- Foot of a travelling knife column. It joins the column to the underside of a saddle beside it.
- Datum: the middle of three M8 threads in the saddle's underside; x right, y rearward. Threads at y −40, 0, 40; 6 mm dowels at y ±54.
- Column spine: 80 × 40 tube, centred at (−107.5, −48), standing on the part.
- A fixed skirt at x −29.5 ends 2 above the saddle's underside; the part passes beneath.
- At the front end of the travel the skirt's housing has a fixed front wall at the part's level, its rear face at y −88.8. An ear on it, x 7.3 to 8.5, reaches back to y −68.
- Passing through its level: a 60 square motor centred at (−159.5, 10), its plug 8 further right; cables within x −67 to −14, y −1 to 29.
- Covers, inner faces x −154.5 and −32.5, y −117 and 42, take M4 screws: left at y −79 and −47, rear at x −102.5. The right one is open behind y −87, where the part passes.
- Load: 300 N along y, 1,130 above; 510 N if the current limit fails. Column about 35 kg.
- Fat may drip in. 150 yearly.

The column stands beside the saddle, so the push along y twists the neck between them. The notch for the cables leaves a neck 83 wide. In 12 mm plate, 300 N gives 339 N m and 339,000 / (0.303 × 83 × 12²) = 94 MPa in shear. At 510 N it is 159 MPa. S235 yields in shear near 136, S355 near 205, so I take S355.

The outline is laser-cut from flat plate, which passes under the skirt. One notch clears the motor and its plug, another lets the cables through.

Three 9 mm holes take the M8 bolts, and two reamed 6 mm holes hold the dowels. The edges are tapped M4, 9 deep at mid-thickness, for the covers. A 16 mm hole drains the spine. There is also a slot in front of the spine. Drilling, reaming and tapping are done in a jig.

The part in build123d (millimetres):

```python
"""Column sole.

Sizes are measured in the machine, where the brief's datum lies at (-407.5, -211, 56).
The solid's origin is the lower front left corner of the column's covers; from there the datum lies at (155.5, 118, 20).
The crown is the plate at the column's top, which takes the same covers.
"""

import math
from functools import cache
from build123d import *

RIGHT = (1, 0, 0)
BACK = (0, 1, 0)
FRONT = (0, -1, 0)
UP = (0, 0, 1)
PITCH = {3: 0.5, 4: 0.7, 5: 0.8, 6: 1, 8: 1.25, 10: 1.5, 12: 1.75}
CLEAR = {3: 3.4, 4: 4.5, 5: 5.5, 6: 6.6, 8: 9, 10: 11}
THIN = 1
SKIN = 1.2


def grid(firsts, seconds):
    return [(a, b) for a in firsts for b in seconds]


def on(origin, z=UP, x=None):
    """A place with its z and x along the given ways."""
    return Plane(origin, x_dir=x or (BACK if z[0] else RIGHT), z_dir=z).location


SADDLE_X = (-425, -389)
RECESS_X = -421.5
COL_X = (-563, -439)
COL_Y = (-329, -168)
COL_Z = (36, 1267)
COLUMN_AT = (COL_X[0], COL_Y[0], COL_Z[0])
COL_IN_X, COL_IN_Y, COL_ROOF = (COL_X[0] + THIN, COL_X[1] - THIN), (COL_Y[0] + THIN, COL_Y[1] - THIN), COL_Z[1] - SKIN
SOLE_Z, TONGUE_Y, CROWN_T, SOLE_BOLTS = (44, 56), -296, 8, grid((-407.5,), (-251, -211, -171))
SOLE_DOWELS = grid((-407.5,), (-265, -157))
COVER_LEVELS = (sum(SOLE_Z) / 2, COL_ROOF - CROWN_T / 2)
FRONT_COVER_Y, BACK_COVER_Y, BACK_COVER_X = (-290, -258), -215, (-510, -538)  # x at the sole, and at the crown
SPINE_X = (-555, -475)
SPINE_Y = (-279, -239)
LIFT_HOOD_Y = -236
BASE = (Align.CENTER, Align.CENTER, Align.MIN)
CUT = Mode.SUBTRACT


def about(datum):
    """Builds a piece about its datum, from sizes that are measured in the machine."""
    return Locations(-Vector(datum))


def point(way, level, spot):
    """The point at that level along the axis of way; spot gives the other two coordinates."""
    k = [abs(v) for v in way].index(1)
    return (*spot[:k], level, *spot[k:])


def rounds(way, level, spots, d, length, mode=Mode.ADD):
    with Locations(*[on(point(way, level, spot), way) for spot in spots]):
        Cylinder(d / 2, length, align=BASE, mode=mode)


def holes(way, level, spots, d, depth):
    rounds(way, level, spots, d, depth, CUT)


def tapped(way, level, spots, m, depth):
    """Blind threads, drilled three pitches deeper."""
    holes(way, level, spots, m, depth)
    holes(way, level, spots, round(m - PITCH[m] + 0.01, 1), depth + 3 * PITCH[m])


def outline(plane, corners):
    """A face through corners (a, b) or (a, b, radius)."""
    ends = []
    for before, here, after in zip([corners[-1], *corners], corners, [*corners[1:], corners[0]]):
        p, radius = Vector(here[:2]), here[2] if len(here) > 2 else 0
        u, v = (Vector(before[:2]) - p).normalized(), (Vector(after[:2]) - p).normalized()
        half = math.radians(u.get_angle(v)) / 2
        reach = radius / math.tan(half) if radius else 0
        ends.append((p + u * reach, p + (u + v).normalized() * (radius / math.sin(half) - radius) if radius else None, p + v * reach))
    with BuildSketch(plane) as sketch:
        with BuildLine():
            for (start, middle, end), following in zip(ends, [*ends[1:], ends[0]]):
                if middle is not None:
                    ThreePointArc(start, middle, end)
                if (following[0] - end).length > 1e-6:
                    Line(end, following[0])
        make_face()
    return sketch.sketch


def prism(way, span, corners, mode=Mode.ADD):
    """An outline extruded along RIGHT (corners are y, z), BACK (x, z) or UP (x, y)."""
    plane = {RIGHT: Plane.YZ.offset(min(span)), BACK: Plane.XZ.offset(-min(span)), UP: Plane.XY.offset(min(span))}[way]
    add(extrude(outline(plane, corners), abs(span[1] - span[0]), dir=way, mode=Mode.PRIVATE), mode=mode)


def oblong(a, b, radius=0):
    return [(a[0], b[0], radius), (a[1], b[0], radius), (a[1], b[1], radius), (a[0], b[1], radius)]


SPINE_AT = (sum(SPINE_X) / 2, sum(SPINE_Y) / 2, SOLE_Z[1])
LEFT_COVER_SCREWS, REAR_COVER_SCREWS = [*grid(FRONT_COVER_Y, COVER_LEVELS), (BACK_COVER_Y, COVER_LEVELS[1])], list(zip(BACK_COVER_X, COVER_LEVELS))


def cover_threads(k):
    """In the sole (0) or in the crown (1)."""
    tapped(RIGHT, COL_IN_X[0], [spot for spot in LEFT_COVER_SCREWS if spot[1] == COVER_LEVELS[k]], 4, 9)
    tapped(FRONT, COL_IN_Y[1], [REAR_COVER_SCREWS[k]], 4, 9)


@cache
def make_column_sole():  # its tongue passes under the housing's skirt
    (x0, x1), (y0, y1), root = COL_IN_X, COL_IN_Y, RECESS_X
    with BuildPart() as p, about(COLUMN_AT):
        prism(UP, SOLE_Z, [(x0, y0, 8), (x1, y0, 8), (x1, TONGUE_Y), (-403, TONGUE_Y, 4), (-403, -276), (SADDLE_X[1], -276, 4), (SADDLE_X[1], -150, 4), (root, -150, 4), (root, -213, 4), (-494, -213, 4), (-494, y1, 2),
                           (-525, y1, 2), (-525, LIFT_HOOD_Y + 2, 4), (x0, LIFT_HOOD_Y + 2, 2)])
        holes(UP, SOLE_Z[0], SOLE_BOLTS, CLEAR[8], 12)
        holes(UP, SOLE_Z[0], SOLE_DOWELS, 6, 12)
        holes(UP, SOLE_Z[0], [SPINE_AT[:2]], 16, 12)  # drains the spine
        prism(UP, SOLE_Z, oblong((-545, -460), (-318, -293), 8), CUT)
        cover_threads(0)
    return p.part


result = make_column_sole()
```
